Between the motor and the brush roller of a floor robot sits an intermediate double gear. That is your part.

It turns freely on a fixed 3 mm steel pin, between two thrust faces 8.9 mm apart. The motor's pinion is acetal, with 13 teeth and a shift of +0.3, on centres of 19.2 mm; it meshes in the half next to the outer thrust face. The roller's gear is also acetal, with 32 teeth and a shift of -0.3, on centres of 17.6 mm, and lies in the inner half with a face of 4.2 mm. Both have module 0.8 and 20 degrees.

The motor runs at 7,900 rpm under load, and the roller can take up to 0.11 N m. There is no oil supply, and some fine dust gets in. The yearly quantity is 60,000.

The centres settle the teeth: 2 x 19.2 / 0.8 - 13 = 35 for the driven wheel, and 2 x 17.6 / 0.8 - 32 = 12 for the pinion. The wheel is shifted by -0.3 and the pinion by +0.3, which keeps the small teeth thick at the root.

Both neighbours are acetal, so this gear is PA6; unlike plastics wear each other less when dry. It is injection moulded in one piece, which locks the two sets of teeth together.

At 0.11 N m the roller's gear presses with 0.11 / 0.0128 = 8.6 N. On 4.2 mm of face, with a form factor of about 0.3, that is 8.5 MPa, so wear matters more than strength.

The wheel is 4 mm wide. A recess on the pinion's side leaves a 2 mm web between rim and hub, which evens out the cooling and keeps the wheel round. The bore of 3.1 mm gives 0.1 mm of play at about 2,900 rpm, and the length of 8.6 mm leaves 0.3 mm of end play.

The part in FreeCAD (millimetres):

```python
"""Roller cluster."""

import math
import FreeCAD as App
import Part
from FreeCAD import Vector

WALL = 2.0
SHIFT, BACKLASH = 0.3, 0.14
GEAR_W = 4.0
ROLLER_STAGES = [(0.8, 13, 35), (0.8, 12, 32)]


def polar(r, angle):
    return Vector(r * math.cos(math.radians(angle)), r * math.sin(math.radians(angle)), 0)


def involute(base, r):
    a = math.acos(min(base / r, 1))
    return math.tan(a) - a


def toothed(module, teeth, shift):
    """An involute spur gear of 20 degrees, with a tooth on +x."""
    pitch = module * teeth / 2
    base = pitch * math.cos(math.radians(20))
    tip = pitch + module * (1 + shift)
    root = pitch - module * (1.25 - shift)
    thick = module * (math.pi / 2 + 2 * shift * math.tan(math.radians(20)) - BACKLASH / 2)

    def half(r):
        return math.degrees(thick / (2 * pitch) + involute(base, pitch) - involute(base, r))

    low, edges = max(base, root), []
    for k in range(teeth):
        at, after = 360 * k / teeth, 360 * (k + 1) / teeth
        rise, fall = [[polar(r, at + s * half(r)) for r in (low, (low + tip) / 2, tip)] for s in (-1, 1)]
        edges.append(Part.Arc(*rise).toShape())
        edges.append(Part.LineSegment(rise[2], fall[2]).toShape())
        edges.append(Part.Arc(*fall[::-1]).toShape())
        floor = [fall[0], polar(root, at + half(low) * 1.08), polar(root, after - half(low) * 1.08), polar(low, after - half(low))]
        floor = floor if low > root + 0.05 else floor[::3]
        edges += [Part.LineSegment(p, q).toShape() for p, q in zip(floor, floor[1:])]
    return Part.Face(Part.Wire(edges))


def wheel_teeth(module, teeth):
    """A driven wheel, turned so that a gap looks at the pinion on its -x side."""
    return toothed(module, teeth, -SHIFT).rotated(Vector(0, 0, 0), Vector(0, 0, 1), 180 / teeth * (1 - teeth % 2))


def cluster(first, second, length, pin):
    """The wheel of one stage, with the pinion of the next on top of it."""
    rim, hub = first[0] * (first[2] / 2 - 4.2), second[0] * (second[1] / 2 + 1.6)
    gear = wheel_teeth(first[0], first[2]).extrude(Vector(0, 0, GEAR_W))
    if rim - hub > 1.5:
        floor = Vector(0, 0, WALL)
        ring = Part.makeCylinder(rim, GEAR_W - WALL, floor).cut(Part.makeCylinder(hub, GEAR_W - WALL, floor))
        gear = gear.cut(ring)
    pinion = toothed(second[0], second[1], SHIFT).extrude(Vector(0, 0, length - GEAR_W))
    gear = gear.fuse(pinion.translated(Vector(0, 0, GEAR_W)))
    gear = gear.cut(Part.makeCylinder((pin + 0.1) / 2, length))
    return gear.removeSplitter()


ROLLER_GEAR_Z = (0.4, 4.6, 9.0)

result = cluster(*ROLLER_STAGES, ROLLER_GEAR_Z[2] - ROLLER_GEAR_Z[0], 3.0)
Part.show(result)
```
